The gland closes the top of a knee damper's cylinder, guides and seals its 8 mm rod, and holds the steel liner down. All heights are from the liner's top face.

- Liner: 25 mm outside, 23 mm bore at the mouth. Oil at 230 bar under the piston lifts it with 1.7 kN.
- Outer jacket: M28 x 1 thread from -2 to 4.2 mm, then a smooth 28.4 mm bore that opens to 29.2 at its top, 9 mm up.
- Pieces to house: a rod guide 16.06 mm across, 8.05 in the bore and 7 long, to be pressed in, a rod seal 8 x 14 x 4, a wiper 8 x 12 x 2.5.
- Static seal to the jacket: O-ring of 1.5 mm cord with a 1 mm back-up ring.

The piston's washer comes to 2.8 mm below the liner's top. Above, stay under 13.5 mm; the rod's eye comes down there. It must come apart for new seals. 150 a year.

Everything here is round and concentric, so the gland is turned from 7075 bar and anodised, with seats and threads left bare.

It has to press on the liner and not on the jacket. Its rim therefore stops 0.5 mm above the jacket, and the M28 x 1 thread draws its shoulder onto the liner's top. A 22.94 mm spigot enters the liner's mouth by 2 mm and centres it.

The O-ring groove, 26 mm across and 3 mm wide, lies above the thread. The ring enters by the jacket's cone and never passes the jacket's thread. The back-up ring lies on the outer side, where pressure would push the O-ring into the gap.

Inside, guide and rod seal go in from below and the wiper from above, with an 8.3 mm bore between them. The guide sits nearest the piston.

Two 2.5 mm holes in the top take a pin spanner, so a technician can open the damper for new seals.

The rod seal is still shut in then. It lies behind the guide, which is pressed in by 0.06 mm, and a punch through the 8.3 mm bore is only 0.25 mm wider than the guide's own bore, too little to push it out. So each new rod seal needs a new guide: with the gland off the rod, the old one is drilled to 8.5 mm, tapped M10 and drawn by a screw into a sleeve that stands on the gland. Drill and tap must stop short of the 8.3 mm bore, 11 mm in.

The model, in build123d:

```python
"""Gland; z from the damper's lower pin, which is 134 mm below the liner's top face."""

import math
from collections import namedtuple
from build123d import *

Z = Vector(0, 0, 1)
SIDES = (-1, 1)
CUT = Mode.SUBTRACT
COARSE = {2: 0.4, 2.5: 0.45, 3: 0.5, 4: 0.7, 5: 0.8, 6: 1, 8: 1.25}
EDGE = 0.3  # chamfer on turned edges and at the mouths of seats
DRILL_POINT = 140
Bore = namedtuple("Bore", "at way d depth kind pitch sink angle", defaults=("drill", 0, 0, 90))
Thread = namedtuple("Thread", "male d pitch start end")
Profile = namedtuple("Profile", "outside inside threads", defaults=((), ()))


def sin(degrees):
    return math.sin(math.radians(degrees))


def cos(degrees):
    return math.cos(math.radians(degrees))


def tan(degrees):
    return math.tan(math.radians(degrees))


def along(at, way):
    """The place of a piece whose z axis points that way."""
    return Plane(origin=at, z_dir=way).location


LINER_TOP = 134
JACKET_TOP = 143
GLAND_TOP = 147
GLAND_THREAD = 28
GLAND_BORE = 28.4
GLAND_GROOVE = (26, 138.2, 141.2)
LINER_MOUTH = 23
GUIDE_Z, GUIDE_H, WIPER_H = 132, 7, 2.5
GLAND_RIM = JACKET_TOP + 0.5  # clear of the jacket, so that the gland holds the liner down; its O-ring and back-up ring lie in a closed groove below
GLAND = Profile([(LINER_MOUTH - 0.06, GUIDE_Z), (LINER_MOUTH - 0.06, LINER_TOP), (GLAND_THREAD, LINER_TOP), (GLAND_THREAD, GLAND_GROOVE[1]), *((GLAND_GROOVE[0], z) for z in GLAND_GROOVE[1:]),
                 (GLAND_THREAD, GLAND_GROOVE[2]), (GLAND_BORE - 0.06, GLAND_GROOVE[2] + 0.2), (GLAND_BORE - 0.06, GLAND_RIM), (35, GLAND_RIM), (35, GLAND_TOP - 1.5), (31, GLAND_TOP)],
                [(16, GUIDE_Z), (16, GUIDE_Z + GUIDE_H), (14, GUIDE_Z + GUIDE_H), (14, JACKET_TOP), (8.3, JACKET_TOP), (8.3, GLAND_TOP - WIPER_H), (12, GLAND_TOP - WIPER_H), (12, GLAND_TOP)],
                [Thread(True, GLAND_THREAD, 1, LINER_TOP, GLAND_GROOVE[1])])
GLAND_HOLES = [Bore((0, s * 11, GLAND_TOP), -Z, 2.5, 2) for s in SIDES]  # pin spanner


def outline(corners):
    """A face through the corners, each rounded by its own radius."""
    spots, bends = [Vector(*c[:2]) for c in corners], []
    for k, (corner, p) in enumerate(zip(corners, spots)):
        r = corner[2] if len(corner) > 2 else 0
        a, b = (spots[k - 1] - p).normalized(), (spots[(k + 1) % len(spots)] - p).normalized()
        half = math.acos(max(-1, a.dot(b))) / 2
        bends.append([p + a * (r / math.tan(half)), p + (a + b).normalized() * (r / math.sin(half) - r), p + b * (r / math.tan(half))] if r else [p])
    edges = []
    for bend, following in zip(bends, bends[1:] + bends[:1]):
        if len(bend) == 3:
            edges.append(Edge.make_three_point_arc(*bend))
        if (following[0] - bend[-1]).length > 1e-6:
            edges.append(Edge.make_line(bend[-1], following[0]))
    return Face(Wire(edges))


def pilot(hole):
    """Diameter and depth of what is drilled before a tap or reamer, and whether it ends in a point."""
    pitch = hole.pitch or COARSE.get(hole.d, 0)
    if hole.kind == "tap":
        return hole.d - pitch, hole.depth + 2 * pitch, True
    if hole.kind == "port":
        return hole.d - pitch, hole.depth + 1.7 * pitch, False
    if hole.kind == "ream" and hole.d <= 20:
        return round(hole.d - 0.2, 1), hole.depth + 0.6, True
    return hole.d, hole.depth, hole.kind == "drill"


def point_length(d):
    return d / 2 * cos(DRILL_POINT / 2) / sin(DRILL_POINT / 2)


def drill(holes):
    for hole in holes:
        d, depth, pointed = pilot(hole)
        mouth = [(hole.sink / 2, 0), (hole.d / 2, (hole.sink - hole.d) / 2 / tan(hole.angle / 2))] if hole.sink else [(hole.d / 2, 0)]
        beyond = [(d / 2, hole.depth), (d / 2, depth)] if depth > hole.depth else []
        section = outline([(0, 0), *mouth, (hole.d / 2, hole.depth), *beyond, (0, depth + pointed * point_length(d))])
        add(along(hole.at, hole.way) * Solid.revolve(Plane.XZ * section, 360, Axis.Z), mode=CUT)


def contour(profile):
    """The closed half section (radius, z, arc), up the outside and down the inside, with its square outer corners chamfered."""
    outside = [(p[0] / 2, p[1], p[2] if len(p) > 2 else 0) for p in profile.outside]
    low, high, inside = outside[0][1], outside[-1][1], list(profile.inside)
    inside = [(0, low)] * (not inside or inside[0][1] > low) + inside + [(0, high)] * (not inside or inside[-1][1] < high)
    arcs = [-p[2] if len(p) > 2 else 0 for p in inside[1:]] + [0]
    loop, out = outside + [(p[0] / 2, p[1], arc) for p, arc in zip(inside, arcs)][::-1], []
    for before, (r, z, arc), after in zip(loop[-1:] + loop, loop, loop[1:] + loop[:1]):
        a, b = Vector(r - before[0], z - before[1]), Vector(after[0] - r, after[1] - z)
        size = next((0.65 * t.pitch for t in profile.threads if t.male and (t.d / 2, t.start) == (r, z)), EDGE)
        if r and not arc and not after[2] and min(a.length, b.length) > 0.9 and a.normalized().cross(b.normalized()).Z > 0.999:
            out += [(r + v.X, z + v.Y, 0) for v in (a.normalized() * -size, b.normalized() * size)]
        else:
            out.append((r, z, arc))
    return out


def turn(profile):
    loop = contour(profile)
    with BuildSketch(Plane.XZ) as section:
        with BuildLine():
            for a, b in zip(loop, loop[1:] + loop[:1]):
                RadiusArc(a[:2], b[:2], -b[2]) if b[2] else Line(a[:2], b[:2])
        make_face()
    revolve(section.sketch, Axis.Z)


profile = GLAND
holes = GLAND_HOLES

with BuildPart() as piece:
    turn(profile)
    drill(holes)

result = piece.part
```
